A reducer's hollow input shaft ends in a thin sleeve, 27.97 mm outside and 14 mm long, split on one side by a slit and on the other by the slot of the motor's 8 mm key, which stands out to radius 15. This ring closes the sleeve on the motor shaft so that the key's play has no effect. From its lower face at 0, a key access hole meets the clamp screw at height 7, 18.5 mm from the axis; a 3.3 mm hole in the sleeve at the same height, square to the slit, can keep the slack ring from sliding off. It turns at up to 3,000 rpm inside a 62 mm bore, which narrows to 56 mm from height 11.5 up, and 1,500 are made a year.

The ring must spring closed under one screw and hold a thread, so I use 42CrMo4, turned from bar and blackened. At 54 mm outside it leaves 1 mm to the narrow bore round its top, and its 14 mm width covers the sleeve.

A 1.5 mm slit lies over the sleeve's own slit. An M6 screw crosses it where the access hole points. Its head sinks into an 11 mm counterbore and seats 9 mm from the slit's middle, and a 25 mm screw then reaches well into the thread on the far side. The head's outer corner still stands out to radius 27.9, 0.9 mm proud of the ring; the bore is 62 mm there and leaves it 3 mm.

Opposite the slit, a notch 9 mm wide reaches radius 16 and clears the motor's key. It leaves 11 mm of ring behind it, which acts as the hinge.

A 3 mm cross hole holds a spring pin whose end stands in the sleeve's 3.3 mm hole. The ring then stays in place while slack, yet can still close.

The model, in build123d:

```python
"""Clamp ring."""

from build123d import *

LEAD = 0.5
CLEAR = {6: 6.6, 8: 9, 10: 11}
SINK = {6: 11, 10: 18}  # counterbores for ISO 4762 heads
ACCESS_OFFSET = 18.5
KEY_W = 8
CLAMP_BORE = 28
CLAMP_D = 54
CLAMP_W = 14
CLAMP_SCREW = 6
CLAMP_SEAT = 9
CLAMP_NOTCH = 16
SLIT = 1.5
CLAMP_PIN_D = 3


def section(*corners):
    """Half the section of a round piece, from corners (diameter, z) or (diameter, z, chamfer)."""
    with BuildSketch(Plane.XZ) as half:
        Polygon(*[(d / 2, z) for d, z, *_ in corners], align=None)
        for d, z, size in (corner for corner in corners if len(corner) == 3):
            chamfer(half.vertices().sort_by_distance((d / 2, z, 0))[0], size)
    return half.sketch


with BuildPart() as ring:
    revolve(section((CLAMP_BORE, 0, LEAD), (CLAMP_D, 0, LEAD), (CLAMP_D, CLAMP_W, LEAD), (CLAMP_BORE, CLAMP_W, LEAD)), Axis.Z)
    Box(CLAMP_D, SLIT, CLAMP_W, align=(Align.MIN, Align.CENTER, Align.MIN), mode=Mode.SUBTRACT)
    Box(CLAMP_NOTCH, KEY_W + 1, CLAMP_W, align=(Align.MAX, Align.CENTER, Align.MIN), mode=Mode.SUBTRACT)  # clears the motor's key
    with Locations(Pos(ACCESS_OFFSET, -CLAMP_D / 2, CLAMP_W / 2) * Rot(90, 0, 0)):
        CounterBoreHole(CLEAR[CLAMP_SCREW] / 2, SINK[CLAMP_SCREW] / 2, CLAMP_D / 2 - CLAMP_SEAT, CLAMP_D / 2)
        Hole(CLAMP_SCREW / 2)
    with Locations(Pos(0, -CLAMP_D / 2, CLAMP_W / 2) * Rot(90, 0, 0)):
        Hole(CLAMP_PIN_D / 2, CLAMP_D / 2)

result = ring.part
```
